A small arm links the piston of a pipetting channel to the screw that drives it, parallel to the piston and 13 mm behind it. The piston ends in a pin 5 mm across and 6 mm long; the screw's sprung nut has a shank 6.03 mm across and 6 mm long, under an 8 mm flange. The arm travels between the cap of the cylinder and a stop on the frame, 52 mm higher, which meets it from 5 to 7.5 mm behind the piston's axis; the piston needs a stroke of 46 mm. Channels stand 9 mm apart and move independently: the next one's frame passes 5 mm in front of the axis, and this channel's own frame stands 21 mm behind it. Allow 45 N, the largest working force in a channel. Play between piston and nut would spoil doses near 1 µL. Four go into each robot, 600 a year.

Thickness and stroke share the 52 mm between cap and stop. An arm 6 mm thick leaves exactly the 46 mm that the piston needs, and matches the length of the pin and the nut's shank.

Both are pressed in with 0.015 mm of interference: the pin in a 4.985 mm hole, the shank in a 6.015 mm one. A press fit has no play, and there are no screws to find room for.

- **Width:** 8.6 mm, which leaves 0.4 mm to the next channel's arm and 1.3 mm of wall beside the nut.
- **Length:** from 4.3 mm in front of the piston's axis to 18 mm behind it, clear of both frames.
- **Strength:** the offset bends the arm with 45 x 13 = 585 N·mm. Across the piston's hole, where the bending is greatest, that is 585 / 21.7 = 27 N/mm², low for aluminium 6061-T6.
- **Press fits:** these load the arm far more. With 0.03 mm of interference the wall round the pin would reach about 320 N/mm², and the alloy yields at 276. Half the interference brings that down to 160 N/mm², or 160 + 27 = 187 with the bending, and each joint still holds over 400 N at a friction of 0.1.

The outline is flat with 2 mm corners, and both holes are milled from the same side, which keeps them parallel.

The part in FreeCAD (millimetres):

```python
"""Yoke."""

import FreeCAD as App
import Part
from FreeCAD import Vector

PRESS = 0.015  # at 0.03 the wall round the pin would yield

NOSE_W = 8.6
PISTON_END = 5
NUT_SHANK = 6.03
DRIVE_Y = 13
YOKE_T = 6


def yoke(top, bore, drive):
    """An arm from the channel's axis to a drive's screw."""
    z = top - YOKE_T
    arm = Part.makeBox(NOSE_W, DRIVE_Y + 5 + NOSE_W / 2, YOKE_T, Vector(-NOSE_W / 2, -NOSE_W / 2, z))
    arm = arm.makeFillet(2, [e for e in arm.Edges if e.BoundBox.ZLength > YOKE_T / 2])
    arm = arm.cut(Part.makeCylinder(bore / 2, top))
    return arm.cut(Part.makeCylinder(drive / 2, YOKE_T, Vector(0, DRIVE_Y, z)))


result = yoke(YOKE_T, PISTON_END - PRESS, NUT_SHANK - PRESS)
Part.show(result)
```
